Each year 40,000 pins are wanted to carry one leg and two links of a walking toy on a moulded plastic crank. Taking the outer end of the crank's lobe as zero, the lobe is 7 mm across and offers 5 mm of depth inwards; outwards come two flat links with 3.2 mm holes, from 5.05 to 7.15 mm, the leg's 3.2 mm bore from 7.3 to 16.7 mm, and a locking collar of 3.1 mm bore from 16.9 to 22.9 mm. All but the collar swing on the pin at about one turn a second, and a forced leg pushes it sideways with 62 N at 12 mm; the pin must neither turn nor pull out of the crank.

The pin is a stepped round with its largest diameter between two thinner shanks, which suits cold heading. The heading dies cannot form the tail's groove, so it is rolled in afterwards with the knurl: no metal is cut away at 40,000 a year.

- **Journal:** 3 mm for the links, leg and collar. It starts at a 5 mm shoulder that ends at 4.9 mm and keeps the links off the crank. Bending there is 62 × 7.1 = 440 N mm, or 166 MPa.
- **Tail:** 3.5 mm over the 5 mm depth, leaving about 1.7 mm of plastic round it. At the lobe's face the stress is 62 × 12/4.2 = 177 MPa, which the headed steel bears.
- **Grip:** the crank is moulded round the tail. A knurl stops it turning, and a groove 1.2 mm wide stops it pulling out. The groove lies halfway down, where the plastic already carries part of the bending.
- **Tip:** 2.6 mm across, to lead the leg and collar on.

The part in CadQuery (millimetres):

```python
"""Crank pin. The crank is moulded round its tail, which is knurled against turning and grooved against pulling out. The knurl is not drawn."""

import cadquery as cq

ROD_D = 3
CRANK_Y = 20.3
PIN_SEAT, PIN_TAIL_D, PIN_GROOVE_D, PIN_GROOVE_W = 5, 3.5, 2.9, 1.2
PIN_SHOULDER_D, PIN_SHOULDER_Y, PIN_STEP_Y, PIN_TIP_D, PIN_TIP_Y = 5, 30.2, 49.3, 2.6, 52.8


def turned(profile):
    """A solid of revolution from (radius, z) corners."""
    return cq.Workplane("XZ").polyline(profile).close().revolve(360, (0, 0), (0, 1))


def crank_pin_profile():
    """From its tail outward: the seat in the crank, the shoulder that the links lie against, the leg's journal and the tip."""
    shoulder, step, tip = (y - CRANK_Y - PIN_SEAT for y in (PIN_SHOULDER_Y, PIN_STEP_Y, PIN_TIP_Y))
    tail, r, big, small = PIN_TAIL_D / 2, ROD_D / 2, PIN_SHOULDER_D / 2, PIN_TIP_D / 2
    return [(0, -PIN_SEAT), (tail, -PIN_SEAT), (tail, 0), (big, 0), (big, shoulder - 0.2), (big - 0.2, shoulder), (r, shoulder),
            (r, step - 0.4), (small, step), (small, tip - 0.3), (small - 0.3, tip), (0, tip)]


groove = (
    cq.Workplane("XY", origin=(0, 0, -PIN_SEAT / 2))
    .circle(PIN_TAIL_D)
    .circle(PIN_GROOVE_D / 2)
    .extrude(PIN_GROOVE_W / 2, both=True)
)
crank_pin = turned(crank_pin_profile()).cut(groove)

result = crank_pin
```
